This bracket closes the rear of a servo motor and carries its floating bearing. Measure rearward from the frame's rear face; x is right and y up, seen from behind.

- Frame: 60 mm square, corners cut back to 19.5, bore 55. Wiring ends at -2.2.
- Four M3 tie screws at (26, 15.5) and quarter turns, heads bearing at 1.3.
- Bearing 6001 (28 x 8) from -1 to 7, carrying 95 N across. Its outer ring must slide against a wave spring, 1.4 high at 43 N.
- A 13 mm hub turns behind it.
- Encoder carrier: bore 34, seated at 6.3, three M2.5 screws at radius 21.3, at 0, 120 and 240 degrees.
- Cover: bore 54, gasket face at 4.5, M3 screws at (15.5, 26) and quarter turns.
- Lead hood: two M2.5 screws from the top, x ±8, at 2.2.

50,000 a year, at about 100 °C.

Four neighbours have to share one axis, so one part carries all their seats: a 54.97 mm spigot for the frame, a 28.02 mm bearing bore, a 33.97 mm pilot for the encoder and a 53.95 mm one for the cover.

At 50,000 a year I die-cast it in A380, with 0.5 mm of stock on the machined faces. The bearing bore leaves 0.02 mm of play so that the spring can move the outer ring. Its floor lies at 8.4 mm, which sets the spring to its 1.4 mm.

The rim is 4.5 mm thick. The hood's threads enter it edgewise and leave about 1 mm of metal on each side. A ring-shaped pocket lightens the front, with a 4 mm web left for the encoder's threads. The bearing boss has walls of about 3 mm. A 16 mm hole clears the hub, and counterbores sink the tie screws' heads below the cover joint.

CAD program (CadQuery, mm):

```python
"""Rear bracket.

z runs rearward from the motor's mounting face, so the frame's rear face, the brief's zero, lies at z = 88.5; x and y are as in the brief.
"""

import math
import cadquery as cq

SIDE = 60
RELIEF, RELIEF_R, EDGE_R = 19.5, 4, 1.5  # the corners are relieved for the M5 mounting bolts and their key
FRAME_END = 88.5
BRACKET_END = 93
STOCK = 0.5  # on the machined faces of the castings
DRAFT = 1.3
LEAD_IN = 0.4
SPIGOT_D = 54.97
REAR_SPIGOT = 1.5
TIE_AT, COVER_SCREW_AT = (26, 15.5), (15.5, 26)  # each four times round the axis
TIE_SEAT = 89.8
TIE_HEAD_D = 6
M3 = 3
M3_CLEAR = 3.4
M25 = 2.5
TAP_PAST = 1  # thread beyond a screw's tip
REAR_BEARING, REAR_BEARING_Z = (12, 28, 8, 17.1), 87.5  # 6001
WAVE_H = 1.4
REAR_BOSS_D, REAR_BOSS_END, REAR_HOLE_D, FLOAT = 33.97, 98.9, 16, 0.02
REAR_POCKET_R, REAR_POCKET_Z, DECK_D, DECK_Z = 24.4, 90.8, 53.95, 94.8
POST_R = 21.3
BED = 0.65
HOOD_Y = 72.7
HOOD_SCREW_X = 8
HOOD_SCREW_Y = 18
HOOD_SEAT = 5.2
HOOD_SCREW_L = 10


def turned(point, degrees):
    """A point of the plane, turned about the origin."""
    c, s = math.cos(math.radians(degrees)), math.sin(math.radians(degrees))
    return point[0] * c - point[1] * s, point[0] * s + point[1] * c


def around(point, count, start=0):
    return [turned(point, start + 360 * k / count) for k in range(count)]


def revolved(*corners):
    """A round feature from its half section (radius, z)."""
    return cq.Workplane("XZ").polyline(corners).close().revolve(360, (0, 0, 0), (0, 1, 0))


def body_outline():
    """The square with its four reliefs."""
    return (
        cq.Sketch()
        .rect(SIDE, SIDE)
        .push(around((SIDE / 2, SIDE / 2), 4))
        .rect(SIDE - 2 * RELIEF, SIDE - 2 * RELIEF, mode="s")
        .reset()
        .vertices(cq.selectors.BoxSelector((-RELIEF - 1, -RELIEF - 1, -1), (RELIEF + 1, RELIEF + 1, 1)))
        .fillet(RELIEF_R)
        .reset()
        .vertices(">X or <X or >Y or <Y")
        .fillet(EDGE_R)
        .reset()
    )


TIE_HOLES, COVER_HOLES = around(TIE_AT, 4), around(COVER_SCREW_AT, 4)
CARRIER_HOLES = around((POST_R, 0), 3)
REAR_BEARING_END = REAR_BEARING_Z + REAR_BEARING[2]
HOOD_THREAD = HOOD_SCREW_L - HOOD_SEAT - BED + TAP_PAST


def rear_casting():
    front, back, deck, spigot = FRAME_END - STOCK, BRACKET_END + STOCK, DECK_Z + STOCK, SPIGOT_D / 2 + STOCK
    boss, seat, floor, hole = REAR_BOSS_D / 2, REAR_BEARING[1] / 2 - STOCK, REAR_BEARING_END + WAVE_H - STOCK, REAR_HOLE_D / 2
    lip = FRAME_END - REAR_SPIGOT
    plate = cq.Workplane("XY", origin=(0, 0, front)).placeSketch(body_outline()).extrude(back - front, taper=DRAFT)
    spigot_disc = revolved((0, lip), (spigot - 0.1, lip), (spigot, front), (0, front))
    # pilots of the cover and the encoder
    pilots = revolved((0, back), (DECK_D / 2 + STOCK, back), (DECK_D / 2 + STOCK - 0.1, deck), (boss + STOCK, deck),
                      (boss + STOCK - 0.1, REAR_BOSS_END), (0, REAR_BOSS_END))
    pocket = (
        revolved((0, lip), (REAR_POCKET_R + 0.4, lip), (REAR_POCKET_R, REAR_POCKET_Z), (boss + 0.3, REAR_POCKET_Z),
                 (boss + 0.1, lip + 1), (0, lip + 1))
        .faces(">Z").edges().fillet(1)
    )
    bearing_boss = revolved((0, REAR_BEARING_Z), (boss - 0.1, REAR_BEARING_Z), (boss + 0.1, lip + 1), (0, lip + 1))
    bore = revolved((0, REAR_BEARING_Z), (seat + 0.2, REAR_BEARING_Z), (seat - 0.3, floor), (hole + 0.2, floor),
                    (hole, REAR_BOSS_END), (0, REAR_BOSS_END))
    return plate.union(spigot_disc).union(pilots).cut(pocket).union(bearing_boss).cut(bore)


spigot, lip, seat, floor = SPIGOT_D / 2, FRAME_END - REAR_SPIGOT, (REAR_BEARING[1] + FLOAT) / 2, REAR_BEARING_END + WAVE_H
boss, deck = REAR_BOSS_D / 2, DECK_D / 2

bracket = (
    rear_casting()
    .cut(revolved((spigot - LEAD_IN, lip), (spigot, lip + LEAD_IN), (spigot, FRAME_END), (SIDE, FRAME_END), (SIDE, lip)))
    # the 6001 slides here
    .cut(revolved((0, REAR_BEARING_Z), (seat + LEAD_IN, REAR_BEARING_Z), (seat, REAR_BEARING_Z + LEAD_IN), (seat, floor), (0, floor)))
    .cut(revolved((boss - LEAD_IN, REAR_BOSS_END), (boss, REAR_BOSS_END - LEAD_IN), (boss, DECK_Z), (deck - LEAD_IN, DECK_Z),
                  (deck, DECK_Z - LEAD_IN), (deck, BRACKET_END), (SIDE, BRACKET_END), (SIDE, REAR_BOSS_END)))
)

bracket = (
    bracket
    .copyWorkplane(cq.Workplane("XY", origin=(0, 0, BRACKET_END)))
    .pushPoints(TIE_HOLES)
    .cboreHole(M3_CLEAR, TIE_HEAD_D, BRACKET_END - TIE_SEAT)
    .copyWorkplane(cq.Workplane("XY", origin=(0, 0, DECK_Z)))
    .pushPoints(COVER_HOLES)
    .hole(M3)
    .copyWorkplane(cq.Workplane("XY", origin=(0, 0, DECK_Z)))
    .pushPoints(CARRIER_HOLES)
    .hole(M25)
    # M2.5 for the hood
    .copyWorkplane(cq.Workplane("ZX", origin=(0, SIDE / 2, 0)))
    .pushPoints([(HOOD_Y + HOOD_SCREW_Y, side * HOOD_SCREW_X) for side in (1, -1)])
    .hole(M25, HOOD_THREAD)
)

result = bracket
```
